Three thin leads to the robot's last motor and its housing pass through a hollow steel stub on the wrist axis. They twist as the wrist tilts ±110°, and the stub's edges would wear them. Please line it.

The stub's bore is Ø25 and 17 mm long, open at both ends, with a chamfer of 0.4 mm x 45° at each. Take its outer face as datum. Screw heads on that face begin 18 mm from the axis. Beyond the inner end 5 mm is free, up to Ø36. The leads are 4, 3.5 and 2.2 mm across, and go in with a 10 x 7 mm connector already on, so keep at least 20 mm clear. The liner must stay in by itself, go in from the outside without tools, and come out again when leads are changed. There is no load but the leads' rubbing. Some grease, indoors, 600 a year.

The leads rub, so the liner should be smooth, slippery and softer than they can suffer from: acetal. At 600 a year a mould does not pay for so plain a ring, and it is turned from rod.

The tube is Ø24.92 outside and Ø22 inside, which leaves a wall of about 1.5 mm and passes the connector, 12.2 mm across its corners, with ease. A rim, Ø29 and 1.5 mm thick, stops it at the outer face and stays clear of the screw heads.

At the inner end a ring of Ø25.6 snaps out into the stub's chamfer, which is Ø25.8 at its mouth, and catches on its slope with 0.3 mm of end play. The ring's leading side tapers over 1.2 mm. On a tube that is closed all round, a thumb cannot press it home: the Ø25 bore squeezes it by 0.6 / 25.6 = 2.3%, and at about 50 MPa the last 1.6 mm alone resist the squeeze with 2π x 1.6 x 1.5 x 50 = 750 N. On the taper, at a friction of 0.2, half of that must be pushed: nearly 400 N, where a thumb gives about 100 N. Nor can a hook draw a closed ring inward.

So six slots are sawn into the tube from its inner end, 1 mm wide, so that no lead slips in, and 14 mm long, with their edges broken. The six fingers then bend inward by 0.3 mm under about 7.5 N each, and the bush goes in with about 25 N. To take it out, prise up the rim with a blade: the chamfer guides the fingers inward, at about 70 N.

CAD program (build123d, mm):

```python
"""Lead bush. Lines the wrist stub for the leads of motor 6."""

from collections import namedtuple
from build123d import *

PLAY = 0.04
LEAD = 0.4
FORK_FLOOR = 42
BEARING_5_Y = 28
WRIST_BEARING = (30, 42, 7)
Stub = namedtuple("Stub", "bearing neck pilot od flange bore pcd count")
WRIST_STUB = Stub(WRIST_BEARING, FORK_FLOOR - BEARING_5_Y - WRIST_BEARING[2], 35, 48, 3, 25, 42, 4)
BUSH_BORE = 22
BARB, BARB_RAMP, BARB_PLAY = 0.3, 1.2, 0.2
BUSH_SLOTS = (6, 1, 14)  # how many, wide, long; they part the snap end into fingers, and their edges are broken


def revolved(points):
    """A solid about z from corners (r, z) or (r, z, fillet)."""
    with BuildPart() as body:
        with BuildSketch(Plane.XZ) as section:
            with BuildLine():
                Polyline([p[:2] for p in points], close=True)
            make_face()
            for r, z, radius in (p for p in points if len(p) == 3):
                fillet(section.vertices().sort_by_distance((r, z, 0))[0], radius)
        revolve(axis=Axis.Z)
    return body.part


def stepped(steps, inside=False):
    """Corners (r, z) of a turned contour, from (diameter, from, to) in rising z; each outer corner has a lead-in."""
    way, points = -1 if inside else 1, []
    for k, (d, start, end) in enumerate(steps):
        for z, other, along in ((start, k - 1, 1), (end, k + 1, -1)):
            free = way * (d - steps[other][0]) / 2 if 0 <= other < len(steps) else d
            lead = LEAD if min(free, end - start) > 2.2 * LEAD else 0
            points += [(d / 2 - way * lead, z), (d / 2, z + along * lead)][::along] if lead else [(d / 2, z)]
    return points


def turned(outside, inside):
    """A turned body from its outer and inner steps; an inner diameter of 0 is solid."""
    bore = stepped([s for s in inside if s[0]], True)
    solid = [s for s in inside if not s[0]]
    if solid:
        _, low, high = solid[0]
        bore = [(0, low), (0, high)] + ([(bore[1][0], high)] + bore[2:] if bore else [])
    return revolved(stepped(outside) + bore[::-1])


def barb(d, bore, wall):
    """The ring on a plastic tube that snaps out behind a wall."""
    z = -wall - BARB_PLAY
    return revolved([(bore / 2 + LEAD, z), (d / 2 + BARB, z), (d / 2 - PLAY, z - BARB_RAMP), (bore / 2 + LEAD, z - BARB_RAMP)])


BUSH_WALL = WRIST_STUB.flange + WRIST_STUB.neck + WRIST_BEARING[2]
BUSH_TIP = -BUSH_WALL - BARB_PLAY - BARB_RAMP - LEAD
BUSH_STEPS = ([(WRIST_STUB.bore - 2 * PLAY, BUSH_TIP, 0), (WRIST_STUB.bore + 4, 0, 1.5)], [(BUSH_BORE, BUSH_TIP, 1.5)])

with BuildPart() as bush:
    add(turned(*BUSH_STEPS))
    add(barb(WRIST_STUB.bore, BUSH_BORE, BUSH_WALL))
    with Locations((0, 0, BUSH_TIP)):
        with PolarLocations(WRIST_STUB.bore / 2, BUSH_SLOTS[0]):
            Box(4, BUSH_SLOTS[1], 2 * BUSH_SLOTS[2], mode=Mode.SUBTRACT)  # half of its length lies beyond the tip

result = bush.part
```
